The palm presses this part of a desktop stapler, and it should be comfortable at up to 370 N. It covers the front of a painted steel arm.

From the pivot axis, x forward and z up, with the arm pressed down:
- The arm is 22.6 mm wide. Its back is an arc of 750 mm radius with its summit at x = 137, z = 23.4, but the arm ends at x = 127 in a nose with 4.8 mm corners. Its upper edges are rounded to 2.7 mm.
- Each side has a window, 7 x 3 mm, centred at x = 108, z = 15, tilted 6 degrees down toward the rear. The sheet is 1.2 mm thick.
- The back has a 6 mm hole at x = 94. Under it stands a coil spring with a 7.8 mm bore, which needs centring.

The part goes on by hand, without tools or glue, and must not rattle. Stay below z = 36 and behind x = 145, and keep z above 0 so that paper passes. 300,000 a year, for dry offices.

Comfort, a snap fit and no rattle point to a moulding. ABS is stiff enough for the pad and springs enough for the catches. The walls are 1.5 mm.

The palm gets a domed pad, 23 mm wide and about 4.8 mm above a ledge. Two ribs inside, 0.9 mm thick, bear on the arm's back and round its nose, so the load goes into steel and the skirt stays free.

A barb on each side reaches 0.6 mm into its window. Its upper face slopes 15°, so it draws the cap down on the ribs and takes up small differences in height. Two side ribs ahead of the barbs start 0.1 mm clear of the arm and close in on it, until they stand 0.1 mm tight at z = 20, just below the rounding of the arm's edge. Flush with its sides they would only touch, and a slightly narrow arm would leave side play. They run on up to the cap's roof, so that the core can't catch above them.

A hollow peg, tapering to 5.9 mm, wedges in the 6 mm hole and reaches 3.5 mm down to centre the spring.

Ribs, barbs and peg all lean 6° with the windows, so the cap leaves its mould and goes on the arm in one straight line. The barbs' upper faces are undercut by 1.2 mm and too nearly square to that line to strip off the core, so the mould needs a lifter for each. The lower edge is arched, and drops to z = 5 at the front.

The model, in CadQuery:

```python
"""Cap."""

from math import cos, radians, sin, sqrt, tan
import cadquery as cq

ARM_T = 1.21
MAG_T = 0.91
DRAFT = 1
EAR_R = 5.5
MAG_NOSE = 126.6
WALL_X = MAG_NOSE - MAG_T
ARM_Y = 11.3
ARM_R = 1.5
CROWN_X, CROWN_Z, CROWN_R = 137, 23.4, 750  # summit and radius of the arm's back
NOSE_CORNER = 4.8
RETURN_X = 94
CATCH = (108, 15)
CATCH_H = 3
CATCH_TILT = 6
BLADE_X = WALL_X + 0.05
BLADE_LEAN = 1  # degrees by which the arm's nose leans back
NOSE = cq.Location((BLADE_X, 0, 0), (0, 1, 0), -BLADE_LEAN)
CAP_X0, CAP_NOSE, CAP_Y, CAP_LOW, CAP_WALL = 71.5, 137, 13.5, 5, 1.5
CAP_LEAN, CAP_FLARE = 12, 0.5  # of both ends, and of the sides in plan
CAP_ARCH = [(CAP_X0 - 1, 20.9), (94.5, 17), (116, CAP_LOW)]
LEDGE_X, LEDGE_Z, LEDGE_R, LEDGE_EDGE = 129, 25.9, 450, 1.2  # summit, radius and edge of the ledge round the pad
PAD_X, PAD_Y, PAD_H, PAD_SUNK = 119.3, 11.5, 5.1, 0.3
RIB_X, RIB_Y, RIB_Z, RIB_T, RIB_H = 80, 5.5, 16.4, 0.9, 14  # ribs that bear on the arm's back and round its nose
GIB_X, GIB_H = 11, 9  # ribs that grip the arm's sides, measured from the barbs
PEG_D, PEG_BORE, PEG_L, PEG_DRAFT = 5.9, 4, 3.5, 1.2  # tight in the arm's hole
BARB, BARB_L, BARB_SLOPE = 0.6, 5, 15  # the sloping catch draws the cap down on its ribs
BARB_TOP = CATCH_H / 2 + 0.04 - BARB * tan(radians(BARB_SLOPE))


def back_z(x):
    """Height of the arm's back at x."""
    return CROWN_Z - CROWN_R + sqrt(CROWN_R**2 - (x - CROWN_X) ** 2)


def arm_form():
    """All that lies within the arm's outer skin."""
    length = BLADE_X + 4 * EAR_R
    plan = (
        cq.Sketch()
        .push([(-length / 2, 0)])
        .rect(length, 2 * ARM_Y)
        .reset()
        .vertices(">X")
        .fillet(NOSE_CORNER)
    )
    profile = (
        cq.Workplane("XZ")
        .spline([(x, back_z(x)) for x in range(-30, CROWN_X, 20)])
        .vLineTo(-2 * CROWN_Z)
        .hLineTo(-30)
        .close()
        .extrude(2 * ARM_Y, both=True)
    )
    return (
        cq.Workplane(cq.Plane(NOSE * cq.Location((ARM_T, 0, -2 * EAR_R))))
        .placeSketch(plan)
        .extrude(2 * CROWN_Z)
        .intersect(profile)
        .faces(">Z")
        .edges("not <X")
        .fillet(ARM_R + ARM_T)
    )


DRAW = cq.Location((0, 0, 0), (0, 1, 0), -CATCH_TILT)  # the way the cap leaves its mould, and the arm
PEG = cq.Location((RETURN_X, 0, back_z(RETURN_X))) * DRAW


def cap_form(under):
    """All that lies within the cap's outer skin, or within a skin so far under it."""
    flare, lean = radians(CAP_FLARE), radians(CAP_LEAN)
    outlines = []
    for z in (0, LEDGE_Z + 1):  # skirt
        half = CAP_Y - under - (z - CAP_LOW) * tan(radians(DRAFT))
        nose = CAP_NOSE - under - (z - CAP_LOW) * tan(lean)
        x, y = nose - half + half * sin(flare), half * cos(flare)
        rear_x, rear_y = x - CAP_NOSE / 2 * cos(flare), y + CAP_NOSE / 2 * sin(flare)
        outlines.append(
            cq.Workplane("XY", origin=(0, 0, z))
            .moveTo(rear_x, -rear_y)
            .lineTo(x, -y)
            .threePointArc((nose, 0), (x, y))
            .lineTo(rear_x, rear_y)
            .close()
            .val()
        )
    ledge = (
        cq.Workplane("XZ", origin=(LEDGE_X, 0, LEDGE_Z - LEDGE_R))
        .circle(LEDGE_R - under)
        .extrude(2 * CAP_Y, both=True)
    )
    form = cq.Workplane(obj=cq.Solid.makeLoft(outlines, True)).intersect(ledge)
    if not under:
        form = form.faces(">Z").edges("not <X").fillet(LEDGE_EDGE)

    # the domed pad follows the ledge and rounds off at the nose
    run = LEDGE_X - PAD_X
    rise = sqrt(LEDGE_R**2 - run**2)
    section = cq.Plane((PAD_X, 0, LEDGE_Z - LEDGE_R + rise), (0, 1, 0), (rise, 0, run))
    pad = (
        cq.Workplane(section)
        .moveTo(PAD_Y - under, -PAD_SUNK - under)
        .ellipseArc(PAD_Y - under, PAD_H, 0, 180)
        .close()
        .revolve(7, (0, -LEDGE_R), (-1, -LEDGE_R))
    )
    pad_nose = (
        cq.Workplane(section)
        .moveTo(0, -PAD_SUNK - under)
        .vLine(PAD_H)
        .ellipseArc(PAD_Y - under, PAD_H, 90, 180)
        .close()
        .revolve(180, (0, 0), (0, 1))
    )

    rear = cq.Plane((CAP_X0 + under, 0, CAP_ARCH[0][1]), (0, 1, 0), (cos(lean), 0, -sin(lean)))
    ahead = cq.Workplane(rear).rect(CAP_NOSE, CAP_NOSE).extrude(CAP_NOSE)
    return form.union(pad).union(pad_nose).intersect(ahead)


def under_cap():
    """All that lies below the cap's arched lower edge."""
    far = 30
    return (
        cq.Workplane("XZ")
        .moveTo(*CAP_ARCH[0])
        .threePointArc(CAP_ARCH[1], CAP_ARCH[2])
        .hLineTo(CAP_NOSE + far)
        .vLineTo(-far)
        .hLineTo(CAP_X0 - far)
        .vLineTo(CAP_ARCH[0][1])
        .close()
        .extrude(CAP_Y + far, both=True)
    )


def cap_room():
    """The cap's hollow, less its ribs, the return spring's peg and two barbs; all lean with the mould's draw."""
    tilt = radians(CATCH_TILT)
    side = cq.Plane((CATCH[0], 0, CATCH[1]), (0, 1, 0), (cos(tilt), 0, sin(tilt)))
    spread = RIB_H * tan(radians(PEG_DRAFT))
    rib_l, rib_spread = CAP_NOSE - RIB_X, 2 * RIB_H * tan(radians(DRAFT / 2))
    ribs = (
        cq.Workplane(cq.Plane(cq.Location((RIB_X, 0, RIB_Z)) * DRAW))
        .center(rib_l / 2, RIB_Y)
        .rect(rib_l, RIB_T)
        .workplane(offset=RIB_H)
        .rect(rib_l + rib_spread, RIB_T + rib_spread)
        .loft(ruled=True)
        .mirror("XZ", union=True)
    )
    # these close in on the arm, and are 0.1 tight at z = 20
    gibs = (
        cq.Workplane(side)
        .workplane(offset=GIB_X)
        .polyline([(CAP_Y, -GIB_H), (ARM_Y + 0.1, 2 - GIB_H), (ARM_Y - 0.2, GIB_H), (CAP_Y, GIB_H)])
        .close()
        .extrude(RIB_T / 2, both=True)
        .mirror("XZ", union=True)
    )
    peg = (
        cq.Solid.makeCone(PEG_D / 2, PEG_D / 2 + spread, RIB_H)
        .cut(cq.Solid.makeCone(PEG_BORE / 2, PEG_BORE / 2 - spread / 2, RIB_H))
        .moved(PEG * cq.Location((0, 0, -PEG_L)))
    )
    # a catch above a lead-in
    root, tip = ARM_Y + 1, ARM_Y - BARB
    barbs = (
        cq.Workplane(side)
        .polyline(
            [
                (root, BARB_TOP + (root - tip) * tan(radians(BARB_SLOPE))),
                (tip, BARB_TOP),
                (tip, BARB_TOP - 0.5),
                (root, BARB_TOP - 4),
            ]
        )
        .close()
        .extrude(BARB_L / 2, both=True)
        .mirror("XZ", union=True)
    )
    inside = ribs.cut(arm_form()).union(gibs).union(cq.Workplane(obj=peg)).union(barbs)
    return cap_form(CAP_WALL).cut(inside)


result = cap_form(0).cut(cap_room()).cut(under_cap())
```
